On the main roller of a vacuum robot, flexible blades alternate with bristle rows. Design the blade. The core is 22 mm across and 162 long. Each blade is glued into a straight-sided groove, 2.7 wide, with a flat floor 9 mm from the axis. Seen from above, the groove forms a V: 3.8 mm to one side of the axis at both ends, 3.8 to the other side at mid-length. The ends lead as the roller turns, at 1,150 rpm. Dirt leaves through a duct 66 wide behind the middle. The floor is 20 mm from the axis and the chamber's wall 21.5. On hard floors only the bristles should touch; on carpet the blade should beat the pile. Two guard wires, 1.2 mm thick, cross under the roller 27 mm either side of the middle, 17.8 mm from the axis. 2,000,000 blades a year.

With its ends leading, the V gathers dirt toward the middle, where the duct is. The blade therefore follows the groove over the full 162 mm and leans with it, from 20° one way at the ends to 20° the other way at the middle, so that it stands roughly square to the core everywhere.

It is injection moulded in TPU, which resists the wear of carpet and bends without tearing. The foot is 2.6 mm wide and fills the groove to just above the core's surface. The flap is 1.2 mm thick. Its tip runs 18.2 to 19.5 mm from the axis, so it misses a hard floor by at least 0.5 mm and still reaches into pile.

Two notches, 3 mm wide, let the guard wires pass with 0.9 mm on either side. They go down to 14.5 mm, about 3 mm clear of the wires.

CAD program (build123d, mm):

```python
"""Roller blade."""

import math
from build123d import *

DRAFT = 0.6
ROLLER_D = 40
ROLLER_L = 162
CORE_D = 22
GROOVE_Z = 9
GROOVE_W = 2.6
TWIST = 20
WIRE_X = 27


def rects(w, h, places=((0, 0),), r=0):
    with BuildSketch() as outline:
        with Locations(*places):
            RectangleRounded(w, h, r) if r else Rectangle(w, h)
    return outline.sketch


def polygon(*corners):
    """Straight from corner to corner; a third number rounds that corner."""
    area = sum(a[0] * b[1] - b[0] * a[1] for a, b in zip(corners, corners[1:] + corners[:1]))
    with BuildSketch() as outline:
        Polygon(*[c[:2] for c in (corners if area > 0 else corners[::-1])], align=None)
        for x, y, r in (c for c in corners if len(c) > 2):
            fillet(outline.vertices().sort_by_distance((x, y, 0))[0], r)
    return outline.sketch


def both(places):
    return [(side * x, y) for x, y in places for side in (1, -1)]


def drafted(outline, z0, z1, draft=None, on=Plane.XY, tip=False):
    """The outline drawn from z0 to z1, narrowing that way by the draft; it has its own size at z0, or at the tip. Faces up to 3 mm high need no draft."""
    draft = DRAFT * (abs(z1 - z0) > 3.001) if draft is None else draft
    neutral = Plane((0, 0, z1 if tip else z0), z_dir=(0, 0, z1 - z0))
    solids = []
    for face in outline.faces():
        solid = Solid.extrude(face.moved(Location((0, 0, z0))), (0, 0, z1 - z0))
        if draft:
            solid = solid.draft([f for f in solid.faces() if abs(f.normal_at().Z) < 0.5], neutral, draft)
        solids.append(solid.moved(on.location))
    return solids[0] if len(solids) == 1 else Compound(solids)


def pad(outline, z0, z1, **how):
    add(drafted(outline, z0, z1, **how).solids())


def pocket(outline, z0, z1, **how):
    add(drafted(outline, z0, z1, **how).solids(), mode=Mode.SUBTRACT)


def row_foot(grow):
    """The V that a row of bristles or a blade follows, seen from above."""
    half, w, off = ROLLER_L / 2, GROOVE_W / 2 + grow, CORE_D / 2 * math.sin(math.radians(TWIST))
    return polygon((-half, -off - w), (0, off - w), (half, -off - w), (half, w - off), (0, off + w), (-half, w - off))


def row_lean(x):
    return TWIST * (1 - 4 * abs(x) / ROLLER_L)


def blade_section(x, z0, z1, left, right):
    """A section of the blade, which leans with the V."""
    off, lean = CORE_D / 2 * math.sin(math.radians(TWIST)) * row_lean(x) / TWIST, math.tan(math.radians(row_lean(x)))
    return Plane.YZ.offset(x) * polygon(*[(off + (z - CORE_D / 2) * lean + y, z) for y, z in ((left, z0), (right, z0), (right, z1), (left, z1))])


half = ROLLER_L / 2
with BuildPart() as blade:
    pad(row_foot(0), GROOVE_Z, CORE_D / 2 + 0.3)
    loft([blade_section(x, CORE_D / 2, ROLLER_D / 2 - 1.8, -0.6, 0.6) for x in (-half, 0, half)], ruled=True)
    pocket(rects(3, 30, both([(WIRE_X, 0)])), ROLLER_D / 2, CORE_D / 2 + 3.5, draft=0)  # passes the guard's wires

result = blade.part
```
